Between the walkway and the raised middle of the crane model's deck there is a step up of 3.5 mm. We want a small tread block there, as a scale detail. It is glued down and takes only finger pressure.

Measure from the front one of two 1.2 mm holes in the walkway; the other is 9 mm behind it. The sheet is 1 mm thick with solid deck underneath. The raised middle rises 3.4 mm inboard of the line of holes, and a flat ladder lies 3.1 mm outboard of it. The superstructure passes 6 mm above the walkway.

Colour is dark grey right through, with no paint. Quantity is 3,000 a year.

The block has to fill a gap 6.5 mm wide and look solid. I make it 15 × 6 mm and 3 mm high, just below the raised deck. Moulded solid, a lump like that would sink on its top face, which is the one people see. So it is a box open underneath, with walls and roof about 1.1 mm thick, in grey ABS.

Inside and outside both have 1 degree of draft, and the part draws straight up and down.

Two 1.1 mm pegs hang from the roof inside the box and stand out 0.9 mm below its rim. They enter the walkway's holes without touching the deck, and glue on the rim and pegs does the holding.

CAD program (FreeCAD, mm):

```python
"""Step plate.

x runs rearward from the block's front end, 3 mm ahead of the walkway's front hole.
y = 0 is the line of holes, and z = 0 the top of the walkway.
"""

import math

import FreeCAD as App
import Part
from FreeCAD import Vector

DRAFT = 1
PEG = 1.1
PEG_L = 0.9
STEP_PLATE_PEGS = (3, 12)


def drafted_block(length, width, height):
    """Block centred on x = 7.5, y = 0, standing on z = 0 and narrowing upward."""
    d = height * math.tan(math.radians(DRAFT))
    x0, x1 = 7.5 - length / 2, 7.5 + length / 2
    w = width / 2
    # A wedge narrows along its y, so it is turned to stand along z
    wedge = Part.makeWedge(x0, 0, -w, -w + d, x0 + d, x1, height, w, w - d, x1 - d)
    return wedge.rotated(Vector(0, 0, 0), Vector(1, 0, 0), 90)


plate = drafted_block(15, 6, 3)
pocket = drafted_block(12.8, 3.8, 1.9)
pegs = [
    Part.makeCylinder(PEG / 2, PEG_L + 1.9, Vector(x, 0, -PEG_L))
    for x in STEP_PLATE_PEGS
]

result = plate.cut(pocket).multiFuse(pegs).removeSplitter()
Part.show(result)
```
